This lever presses the flint of a pocket lighter onto its spark wheel. Make 30,000 a year.

Datum: hinge axis; X toward the wheel, Y up.
- It turns on a 3.5 mm sleeve, between lid ears 7.2 mm apart, round a coil spring 5.0 mm across and 5.5 mm long. One coil leg pushes it back at X 3, Y -4, adding 16 to 35 N mm.
- A thin cover of 2.75 mm inside radius is soldered round it.
- Flint: at X 16.3, top at Y 9.0 when new, sinking 2.7 mm. Its tube, 4.2 mm across, has a 1.5 mm slot.
- Flint spring: axis at Y -9.1, starting at X 1.6, bore 3.1 mm, push 4.9 N.
- A 1.5 mm pin on the lid swings 4.5 mm from the hinge, from -5 to 85 degrees. It carries two arms 3.4 mm apart, which the lever must pass between.
- Lifted 20 degrees by a fingernail (10 N), it must free the flint.

A nail lifting with 10 N at X 14, just short of the tube, puts 87 N mm into the lever's 2.8 mm waist. In 0.6 mm strip that is about 520 MPa, too much for brass or soft steel. I press and bend it from C45, harden it, and nickel it against rust.

Two cheeks, 7.1 mm over their outsides, run on the sleeve with the coil between them. Their 2.75 mm radius seats the cover. From their web the arm ducks under the lid's pin, at Y -3.8, and rises between the two arms. It ends in a finger 1.0 mm wide, which enters the tube's slot.

The tail turns down to Y -9.1 and ends in a tang, 2.7 by 3.0 mm, inside the flint spring. The flint gets (4.9 × 9.1 + 35) / 16.3 = 4.9 N at most and 3.7 N at least when new.

Lifted 20 degrees, the finger's tip draws back to X 13.6, clear of the flint.

The model, in FreeCAD:

```python
"""Flint lever. Its tail takes the flint spring on a tang; its arm ducks under the lid's pin and lays a finger on the flint."""

import math

import FreeCAD as App
import Part
from FreeCAD import Vector

CASE_T = 10.0
GAP = 0.1
LID_T = 0.7
LID_INSIDE = CASE_T / 2 - LID_T
EAR_R = 3.0
EAR_T = 0.7
SLEEVE_D = 3.5
COVER_T = 0.25
BARREL_W = 2 * (LID_INSIDE - EAR_T) - GAP
WHEEL_R = 4.0
FLINT_L = 5.0
SHELF_Y = -9.1
LEVER_T, LEVER_R, LEVER_W, FINGER_W, FINGER_FROM, LEVER_LOW, SEAT_FROM, SEAT_TO = 0.6, 0.9, 2.8, 1.0, 12.4, -3.8, 0.5, 3.0
LEVER_HIGH = WHEEL_R + FLINT_L + LEVER_T / 2
LEVER_WIDE = BARREL_W - 2 * (LEVER_T + LEVER_R)
WAIST_FROM = 5.3
SPRING_AT, TANG_W, TANG_L = 1.6, 2.7, 3.0
LEVER_LINE = [(SPRING_AT + TANG_L, SHELF_Y), (-0.2, SHELF_Y), (-1.5, LEVER_LOW), (6.6, LEVER_LOW), (10.3, LEVER_HIGH), (17.8, LEVER_HIGH)]


def strip(line, t, r, width):
    """Strip of thickness t bent along a middle line, with inside radius r."""

    def left(p, along):
        return p + Vector(-along.y, along.x, 0) * (t / 2)

    points = [Vector(x, y, -width / 2) for x, y in line]
    here = left(points[0], (points[0] - points[1]).normalize())
    edges = []
    # up one side of the middle line and back down the other
    for side in (points, points[::-1]):
        ways = [(b - a).normalize() for a, b in zip(side, side[1:])]
        start = left(side[0], ways[0])
        edges.append(Part.LineSegment(here, start).toShape())
        here = start
        for corner, u, v in zip(side[1:], ways, ways[1:]):
            half = u.getAngle(v) / 2
            reach = (r + t / 2) * math.tan(half)
            inward = (v - u).normalize()
            centre = corner + inward * ((r + t / 2) / math.cos(half))
            start = left(corner - u * reach, u)
            end = left(corner + v * reach, v)
            middle = centre - inward * (start - centre).Length
            edges.append(Part.LineSegment(here, start).toShape())
            edges.append(Part.Arc(start, middle, end).toShape())
            here = end
        end = left(side[-1], ways[-1])
        edges.append(Part.LineSegment(here, end).toShape())
        here = end
    return Part.Face(Part.Wire(edges)).extrude(Vector(0, 0, width))


def channel(cheek, x0, x1, web, width, t, r):
    """Two cheeks joined from x0 to x1 by a web, whose outside lies at Y = web."""
    root = web + r + t
    bend = width / 2 - r - t

    def at(radius, angle, side):
        a = math.radians(angle)
        return Vector(x0, root - radius * math.sin(a), side * (bend + radius * math.cos(a)))

    def arc(radius, side, angles):
        return Part.Arc(*[at(radius, angle, side) for angle in angles]).toShape()

    def line(a, b):
        return Part.LineSegment(a, b).toShape()

    down, up = (0, 45, 90), (90, 45, 0)
    profile = Part.Wire([
        arc(r + t, -1, down),
        line(at(r + t, 90, -1), at(r + t, 90, 1)),
        arc(r + t, 1, up),
        line(at(r + t, 0, 1), at(r, 0, 1)),
        arc(r, 1, down),
        line(at(r, 90, 1), at(r, 90, -1)),
        arc(r, -1, up),
        line(at(r, 0, -1), at(r + t, 0, -1)),
    ])
    return Part.Face(profile).extrude(Vector(x1 - x0, 0, 0)).multiFuse([
        cheek.translated(Vector(0, 0, width / 2 - t)),
        cheek.translated(Vector(0, 0, -width / 2)),
    ])


def lever_cheek():
    root = LEVER_LOW + LEVER_T / 2 + LEVER_R
    radius = EAR_R - COVER_T
    start = Vector(-math.sqrt(radius**2 - root**2), root, 0)
    end = Vector(radius, 0, 0)
    lines = Part.makePolygon([start, Vector(SEAT_TO, root, 0), Vector(SEAT_TO, 0, 0), end])
    arc = Part.Arc(end, Vector(-radius, 0, 0), start).toShape()
    cheek = Part.Face(Part.Wire(lines.Edges + [arc])).extrude(Vector(0, 0, LEVER_T))
    return cheek.cut(Part.makeCylinder((SLEEVE_D + GAP) / 2, LEVER_T + 2, Vector(0, 0, -1)))


part = strip(LEVER_LINE, LEVER_T, LEVER_R, LEVER_WIDE)
for x, y, high, width in ((SPRING_AT, SHELF_Y, 2, TANG_W), (WAIST_FROM, 0, 30, LEVER_W), (FINGER_FROM, LEVER_HIGH, 2, FINGER_W)):
    for z in (width / 2, -width / 2 - 2):
        part = part.cut(Part.makeBox(20, high, 2, Vector(x, y - high / 2, z)))

result = part.fuse(channel(lever_cheek(), SEAT_FROM, SEAT_TO, LEVER_LOW - LEVER_T / 2, BARREL_W, LEVER_T, LEVER_R)).removeSplitter()
Part.show(result)
```
